A roller set for welding pipes and tanks runs on four wheels, and this part is the rigid body of each, between its tyre and its bearings. The polyurethane tyre is bonded on at 222 mm diameter over a width of 50 mm; two 6006 bearings, 30 × 55 × 13 mm, sit on the wheel's axis with their outer rings' inner faces 12 mm to either side of the mid-plane, and the stand's side plates lie 31.2 mm from that plane. A thin, heavy journal and the drive roller together press on the wheel with up to 8.6 kN while it turns at up to 2.1 rpm, the tread must run true to the bearings, and 4,000 are needed a year.

Turned from solid, a 222 × 50 mm body would go mostly into chips. At 4,000 a year a sand casting pays for its pattern, and grey iron is stiff and easy to machine.

The casting is a hub and a rim joined by a 7 mm web, with five ribs on each side to brace the rim where it overhangs the web by 21.5 mm. It parts in the middle of the web, so both halves draw from the sand with 2.5° of draft, and 3 mm fillets round the inner corners. The rim is 4 mm thick at its edge and grows to 4.9 mm at the web.

The ribs are about 5 mm thick below their rounded crests and stop 3.5 mm below the faces, so the facing tool meets only hub and rim.

The bearing seats are turned to 54.975 mm, a press fit, against shoulders 24 mm apart. Each takes 4,300 / (55 × 13) = 6 MPa, and the 65 mm hub leaves 5 mm of iron round it. The rim is turned too, as the tyre's seat.

CAD program (FreeCAD, mm):

```python
"""Wheel core."""

from math import radians, tan

import FreeCAD as App
import Part
from FreeCAD import Vector

BORE_EDGE = 0.5
WHEEL_W = 50
CORE_D = 222
RIM_T = 4
WEB_T = 7
HUB_D = 65
RIBS = 5
RIB_T = 5
RIB_DROP = 3.5  # below the wheel's face
RIB_EDGE = 2
CAST_DRAFT = 2.5  # degrees
CAST_R = 3
BEARING_D = 55
BEARING_W = 13
HUB_SEAT_D = BEARING_D - 0.025  # N7
HUB_SHOULDER_D = 49
INNER_SPACER_L = WHEEL_W - 2 * BEARING_W
ORIGIN = Vector(0, 0, 0)
AXIS_Z = Vector(0, 0, 1)


def outline(*points):
    """A flat polygon."""
    return Part.Face(Part.makePolygon([*points, points[0]]))


def half_section(*corners):
    """Radii and heights of a piece that is round about z."""
    return outline(*[Vector(r, 0, z) for r, z in corners])


def wheel_pocket():
    """The drafted hollow between hub and rim, above the web, round the ribs."""
    face, floor, lean = WHEEL_W / 2, WEB_T / 2, tan(radians(CAST_DRAFT))
    draft, rim, crest = (face - floor) * lean, CORE_D / 2 - RIM_T, face - RIB_DROP
    root = RIB_T / 2 + (crest - floor) * lean

    rib = outline(Vector(0, -RIB_T / 2, crest), Vector(0, -root, floor),
                  Vector(0, root, floor), Vector(0, RIB_T / 2, crest)).extrude(Vector(CORE_D / 2, 0, 0))
    rib = rib.makeFillet(RIB_EDGE, [e for e in rib.Edges
                                    if e.CenterOfMass.z > crest - 0.01 and e.Length > 2 * RIB_T])

    pocket = half_section((HUB_D / 2, face), (HUB_D / 2 + draft, floor),
                          (rim - draft, floor), (rim, face)).revolve(ORIGIN, AXIS_Z, 360)
    pocket = pocket.cut([rib.rotated(ORIGIN, AXIS_Z, i * 360 / RIBS) for i in range(RIBS)])

    corners = [e for e in pocket.Edges if e.CenterOfMass.z < face - 0.01]
    smooth = [e for e in corners
              if isinstance(e.Curve, Part.Line) and e.CenterOfMass.z > crest - RIB_EDGE]
    return pocket.makeFillet(CAST_R, [e for e in corners if not any(e.isSame(s) for s in smooth)])


face, shoulder = WHEEL_W / 2, INNER_SPACER_L / 2
core = half_section((HUB_SHOULDER_D / 2, 0), (CORE_D / 2, 0), (CORE_D / 2, face), (HUB_SEAT_D / 2 + BORE_EDGE, face),
                    (HUB_SEAT_D / 2, face - 2 * BORE_EDGE),
                    (HUB_SEAT_D / 2, shoulder), (HUB_SHOULDER_D / 2, shoulder))  # housing seat 6006
core = core.revolve(ORIGIN, AXIS_Z, 360).cut(wheel_pocket())
core = core.fuse(core.mirror(ORIGIN, AXIS_Z))

result = core
Part.show(result)
```
